- A pattern plate that throws the image of a window with six panes, two across and three high.
- It lies in a pocket 47 mm square and 2.8 mm deep, with 5 mm corner radii.
- Datum: the pocket's centre. The light comes through a round 40 mm opening there.
- Four magnets, 9 mm across and flush with the pocket's floor, sit at ±18.5 mm both ways and must hold the plate.
- The user drops it in and pushes it out with a finger through the opening.
- It stands in the focused light of a 100 W LED for hours, and must stay opaque and flat.
- Its edges are enlarged about 26 times on a wall 2 m away.
- 3,000 a year of this pattern.

The magnets decide the material: it must be magnetic, and it must not rust in the hand. Stainless 430 is both, and it stands the heat.

The plate is laser-cut from 0.3 mm sheet. Thin sheet keeps the pattern's edge close to one focal plane. The outline is 46.5 mm square with 5 mm corners, which leaves 0.25 mm all round for dropping in and for growth.

Each pane is 11 × 8 mm, with 2 mm bars between. Together they cover 24 × 28 mm, 37 mm across the corners, so the whole pattern falls inside the 40 mm opening. All bars join the border, so nothing drops out. The nearest pane corner is about 3.4 mm from a magnet's edge, so every magnet pulls on solid metal.

The panes' corners have a 0.3 mm radius. Laser cutting can leave a burr, which would show on the wall, and the sheet is too limp for rough deburring; the edges need a check by eye.

The model, in CadQuery:

```python
"""Gobo."""

import cadquery as cq

EDGE = 0.3
POCKET_W = 47
POCKET_R = 5
GOBO_T, GOBO_PLAY, PANE_W, PANE_H, PANE_BAR, PANES = 0.3, 0.5, 11, 8, 2, (2, 3)

panes = (
    cq.Workplane("XY")
    .rarray(PANE_W + PANE_BAR, PANE_H + PANE_BAR, *PANES)
    .rect(PANE_W, PANE_H)
    .extrude(GOBO_T)
    .edges("|Z")
    .fillet(EDGE)
)

gobo = (
    cq.Workplane("XY")
    .rect(POCKET_W - GOBO_PLAY, POCKET_W - GOBO_PLAY)
    .extrude(GOBO_T)
    .edges("|Z")
    .fillet(POCKET_R)
    .cut(panes)
)

result = gobo
```
